- Keeps wash water off a drone's flight electronics and two satellite antennas. The outer cover above isn't watertight.
- Datum: the deck's face, z up; x forward from the drone's middle.
- A sponge ring on the deck, 5 wide and 4 thick, wants squeezing to 2.6. Its middle line runs through (178, ±70), (188, ±80), (188, ±138), (281, ±138), (281, ±42) and (293, ±30), with 8 mm corners.
- M4 threads under the deck at x 178 and 291, |y| 96.
- Inside: modules up to z 20. Antennas at (215, ±116): 32 across up to z 22, then 27 tapering to 25 at z 84.
- Outer cover's inside: z 27; over each antenna a cone, radius 22 at z 57 and 15 at z 98.
- Radio signals must pass. Sun, spray. 300 a year.

Satellite signals rule out metal, and sunlight points to ASA. Forming it from sheet would be cheaper to tool, but the antenna towers rise 64 mm from a 39 mm foot and would draw the sheet thin. The seal also needs ears of exact height. So I mould it, in a plain two-part tool without slides.

The roof's outside is at z 24 and its wall is 2 mm. That leaves 2 mm over the modules and 3 mm under the cover. Each tower is 17.5 mm in radius inside at its foot and 14 at its tip, 1.5 mm more than the antenna at both places. The side walls have 1° of draft.

A 3 mm flange covers the sponge's full width. Four round ears stand 2.6 mm below it and land on the deck, so the screws can't crush the seal further. They lie outside the ring, so their holes need no sealing.

CAD program (build123d, mm):

```python
"""Avionics lid, drawn in its place on the drone: z counts from the ground, and the deck's face lies at 605."""

import math
from functools import cache
from build123d import *

UP = (0, 0, 1)
SIDES = (1, -1)
CLEAR = {3: 3.4, 4: 4.5, 5: 5.5, 10: 10.5}
ARM_Z = 578
BEAM_H = 50
FRAME_TOP = ARM_Z + BEAM_H / 2
PLATE_T = 2
DECK = FRAME_TOP + PLATE_T
BULKHEAD_X = 178
WALL_AT = (291, 96)
BOSS_AT = (215, 116)
DOME_PLAN = [(178, 70, 8), (188, 80, 8), (188, 138, 8), (281, 138, 8), (281, 42, 8), (293, 30, 8)]  # middle of its flange and seal, clear of all screw heads
DOME_TOP, DOME_WALL, DOME_DRAFT, DOME_FLANGE, DOME_EAR = 629, 2, 1, 3, 9  # the ears land on the deck
DOME_TOWER = (17.5, 14, 691)  # room for each antenna: radius at the foot and the tip, height
COVER_SEAL_W = 5
COVER_SEAL_ROOM = 2.6
BUS_X = 221


def both_sides(half):
    """A half outline on +y, closed by its mirror image."""
    return [*half, *[(x, -y, *r) for x, y, *r in reversed(half)]]


def outline(points, plane=Plane.XY):
    """A sketch through corners (x, y) or (x, y, radius)."""
    if sum(a[0] * b[1] - b[0] * a[1] for a, b in zip(points, [*points[1:], points[0]])) < 0:
        points = points[::-1]
    with BuildSketch(plane) as sketch:
        Polygon(*[p[:2] for p in points], align=None)
        for x, y, *radius in points:
            if radius and radius[0] > 0:
                fillet(sketch.vertices().sort_by_distance((x, y, 0))[0], radius[0])
    return sketch.sketch


def inset(points, by):
    """The same outline, moved inward."""
    sense = math.copysign(1, sum(a[0] * b[1] - b[0] * a[1] for a, b in zip(points, [*points[1:], points[0]])))
    moved = []
    for a, b, c in zip([points[-1], *points], points, [*points[1:], points[0]]):
        into, out = (Vector(*b[:2]) - Vector(*a[:2])).normalized(), (Vector(*c[:2]) - Vector(*b[:2])).normalized()
        corner = Vector(*b[:2]) + Vector(0, 0, sense).cross(into + out) * (by / (1 + into.dot(out)))
        moved.append((corner.X, corner.Y, b[2] - by * math.copysign(1, sense * into.cross(out).Z)))
    return moved


def turned(profile, axis=Axis.Z, mode=Mode.ADD):
    """Revolves (radius, place along the axis) about Z or X."""
    section = outline(profile, Plane.XZ) if axis == Axis.Z else outline([(h, r, *more) for r, h, *more in profile])
    revolve(section, axis, mode=mode)


def block(x, y, z, mode=Mode.ADD):
    """A box between the given limits."""
    with Locations((min(x), min(y), min(z))):
        Box(abs(x[1] - x[0]), abs(y[1] - y[0]), abs(z[1] - z[0]), align=Align.MIN, mode=mode)


def rod(at, along, d, length, mode=Mode.ADD):
    add(Solid.make_cylinder(d / 2, length, Plane(at, z_dir=along)), mode=mode)


def hole(at, along, d, depth, **more):
    return {"at": list(at), "along": list(along), "d": d, "depth": depth, **more}


def drill(holes):
    """Drilled holes with their points; a thread stands at its major diameter."""
    tools = []
    for h in holes:
        r, start = h["d"] / 2, Plane(h["at"], z_dir=h["along"])
        tools.append(Solid.make_cylinder(h.get("ream", h["d"]) / 2, h["depth"], start))
        if h.get("angle") != 180:
            tools.append(Solid.make_cone(r, 0, 0.6 * r, start.offset(h["depth"])))
        if "tap" in h:
            tools.append(Solid.make_cylinder(h["tap"] / 2, h["tap_depth"], start))
        if "countersink" in h:
            tools.append(Solid.make_cone(h["countersink"] / 2, 0, h["countersink"] / 2, start))
    add(tools, mode=Mode.SUBTRACT)


def dome_plan(inward, z):
    return outline(inset(both_sides(DOME_PLAN), inward), Plane.XY.offset(z))


DOME_RIM = DECK + COVER_SEAL_ROOM


@cache
def dome_body(wall):
    """The lid's drafted outside or, with wall, the room inside it."""
    (foot, tip, high), skin = DOME_TOWER, DOME_WALL - wall
    roof, lean = DOME_TOP - wall, math.tan(math.radians(DOME_DRAFT))
    with BuildPart() as body:
        loft([dome_plan(COVER_SEAL_W / 2 - skin + (z - DOME_RIM) * lean, z) for z in (DOME_RIM, roof)], ruled=True)
        fillet(body.edges().group_by(Axis.Z)[-1], 0.6 + skin)
        with BuildPart(mode=Mode.PRIVATE) as tower:
            turned([(0, DOME_TOP - DOME_WALL), (foot + skin, DOME_TOP - DOME_WALL), (tip + skin, high + skin, 1 + skin), (0, high + skin)])
        with Locations(*[(BOSS_AT[0], side * BOSS_AT[1]) for side in SIDES]):
            add(tower.part)
    return body.part


@cache
def make_avionics_lid():
    """Shuts in the avionics and both antennas. Its flange presses the seal onto the deck until its four ears land"""
    with BuildPart() as lid:
        add(dome_body(0))
        extrude(dome_plan(-COVER_SEAL_W / 2, DOME_RIM), DOME_FLANGE)
        for x, y in DOME_POINTS:
            rod((x, y, DECK), UP, DOME_EAR, COVER_SEAL_ROOM + DOME_FLANGE)
            block((x, x + math.copysign(DOME_EAR, BUS_X - x)), (y - DOME_EAR / 2, y + DOME_EAR / 2), (DOME_RIM, DOME_RIM + DOME_FLANGE))
        add(dome_body(DOME_WALL), mode=Mode.SUBTRACT)
        drill([hole((x, y, DECK), UP, CLEAR[4], COVER_SEAL_ROOM + DOME_FLANGE, angle=180) for x, y in DOME_POINTS])
    return lid.part


DOME_POINTS = [(x, side * WALL_AT[1]) for x in (BULKHEAD_X, WALL_AT[0]) for side in SIDES]

result = make_avionics_lid()
```
